Two sensors look out through the front of a mobile robot and need one holder under its 4 mm top plate. Measured from the plate's underside and the robot's vertical axis, the plate offers two countersunk M4 holes 172 mm ahead at 30 mm either side of the centre. A docking sensor, 28 x 16 mm, must look level: its back lies 158 mm ahead, with M3 threads 14 mm down and 9 mm either side. A depth camera, 90 x 25 mm and 72 g, must look 15 degrees upward: the middle of its back is 164 mm ahead and 54 mm down, with M3 threads 22.5 mm either side. We build 1,200 robots a year.

One strip of sheet with two bends fixes both sensors to each other, so their angles depend on the press brake and not on whoever assembles them. I use 2 mm 5052 aluminium, laser cut and folded, 80 mm wide; the two sensors weigh too little to ask for more.

The top flange points forward and carries two clinch nuts, so the M4 screws go in from above. From its rear edge the sheet drops straight down for the docking sensor. At 31 mm below the plate it bends forward by 15 degrees, which turns the camera's face upward. That leg is 36 mm long and backs nearly the whole height of the camera.

Both sensors sit on the front face, with 3.4 mm holes for screws from behind. The corners are rounded by 3 mm for the hands that plug the leads.

CAD program (OpenSCAD, mm):

```openscad
/*
Sensor bracket. Holds the dock sensor level and the depth camera looking up.

The origin lies on the top plate's underside, 158 mm ahead of the robot's vertical axis; -y points ahead and z up.
*/

$fn = 96;
eps = 0.01;

SHEET = 2;
CAMERA_TILT = 15;
CAMERA_HOLES = 45;
SENSOR_BEND = 31;
CLEARANCE = 3.4;  // M3 screws
CLINCH = 5.4;  // shank of an M4 clinch nut

width = 80;
flange = 23;
leg = 36;
bend = SHEET;  // inside radius
corner = 3;

function arc(center, r, from, to) =
    let (steps = ceil(abs(to - from) * $fn / 360))
    [for (k = [0:steps])
        let (a = from + (to - from) * k / steps)
        center + r * [cos(a), sin(a)]];

// The section of the bent sheet, in y and z.
module folded() {
    top_bend = [-bend, -SHEET - bend];
    low_bend = [-bend, -SENSOR_BEND + bend * tan(CAMERA_TILT / 2)];
    leg_end = [-leg * sin(CAMERA_TILT), -SENSOR_BEND - leg * cos(CAMERA_TILT)];

    polygon(concat(
        [[-flange, -SHEET], [-flange, 0]],
        arc(top_bend, bend + SHEET, 90, 0),
        arc(low_bend, bend + SHEET, 0, -CAMERA_TILT),
        [leg_end + SHEET * [cos(CAMERA_TILT), -sin(CAMERA_TILT)], leg_end],
        arc(low_bend, bend, -CAMERA_TILT, 0),
        arc(top_bend, bend, 0, 90)
    ));
}

// The cutters below work on a sheet that lies just under the xy plane.
module through_sheet() {
    translate([0, 0, -SHEET - eps])
        linear_extrude(SHEET + 2 * eps)
            children();
}

module hole_pair(spacing, y, d) {
    through_sheet()
        for (s = [1, -1])
            translate([s * spacing / 2, y])
                circle(d = d);
}

// Rounds the corners of a sheet's outline, at its end at y = -reach.
module break_corners(reach, radius = corner) {
    through_sheet()
        for (side = [0, 1])
            mirror([side, 0])
                translate([width / 2 - radius, radius - reach])
                    difference() {
                        translate([0, -radius - eps])
                            square(radius + eps);
                        circle(radius);
                    }
}

difference() {
    rotate([90, 0, 90])
        linear_extrude(width, center = true)
            folded();

    // flange under the top plate
    break_corners(flange);
    hole_pair(60, -14, CLINCH);

    // dock sensor
    rotate([90, 0, 0])
        hole_pair(18, -14, CLEARANCE);

    // lower camera
    translate([0, 0, -SENSOR_BEND])
        rotate([90 - CAMERA_TILT, 0, 0]) {
            break_corners(leg);
            hole_pair(CAMERA_HOLES, -24, CLEARANCE);
        }
}
```
